We need six spacers a year, all for one pedestal. Each holds a plywood ring above a steel plate, inside a closed, dry base.

Take the top of the steel as zero. The ring's underside is at 19 mm. The ring is 15 mm thick there and has a 12 mm hole on the spacer's axis; a metal deck lies on it at 34 mm. An M4 screw comes down through deck, ring and spacer into a thread in the steel, and pulls the stack together with about 500 N. The spacer also has to place the ring sideways while it is being glued. Nothing moves, and visitors' loads go another way.

The spacer is only squeezed, so wood will do, and beech glues well to the plywood. It is turned from 16 mm rod with the grain along the axis.

The body is 19 long, which sets the ring's height. Above it a tenon of 11.9 enters the 12 mm hole and leaves a film for glue. It is 14 long, 1 mm short of the deck, so the deck bears on the ring and not on the tenon's end. A 0.5 chamfer starts it in the hole.

The shoulder round the hole is π/4 × (16² − 12²) = 88 mm². With 500 N that is 5.7 MPa, little for beech along the grain, which takes about 50. The ring is the weaker side, as it is pressed across its plies: birch dents there at about 7 MPa, spruce or poplar at 3 to 4. So the ring must be birch plywood; a softer one could dent and let the screw go slack. A 4.5 mm bore passes the M4 screw.

The model, in build123d:

```python
"""Base post. A spacer between the steel plate (ballast) and the plywood ring (former), with its tenon above."""

from build123d import *

UP = (Align.CENTER, Align.CENTER, Align.MIN)
BASE_WALL_H = 64
FLOOR_GAP = 3  # under the base wall
GLUE = 0.1
GROOVE_FORMER_T = 18
POST_D = 16
TENON_D = 12
TENON_L = 14
LEAD = 0.5
M4_CLEAR = 4.5
BALLAST_T = 15
FOOT_RING_T = 12
BASE_TOP = FLOOR_GAP + BASE_WALL_H
BALLAST_Z = FLOOR_GAP + FOOT_RING_T
BALLAST_TOP = BALLAST_Z + BALLAST_T
BASE_POST_H = BASE_TOP - GROOVE_FORMER_T - BALLAST_TOP

with BuildPart() as post:
    Cylinder(POST_D / 2, BASE_POST_H, align=UP)
    Cylinder((TENON_D - GLUE) / 2, BASE_POST_H + TENON_L, align=UP)
    chamfer(post.edges().group_by(Axis.Z)[-1], LEAD)
    Hole(M4_CLEAR / 2)

result = post.part
```
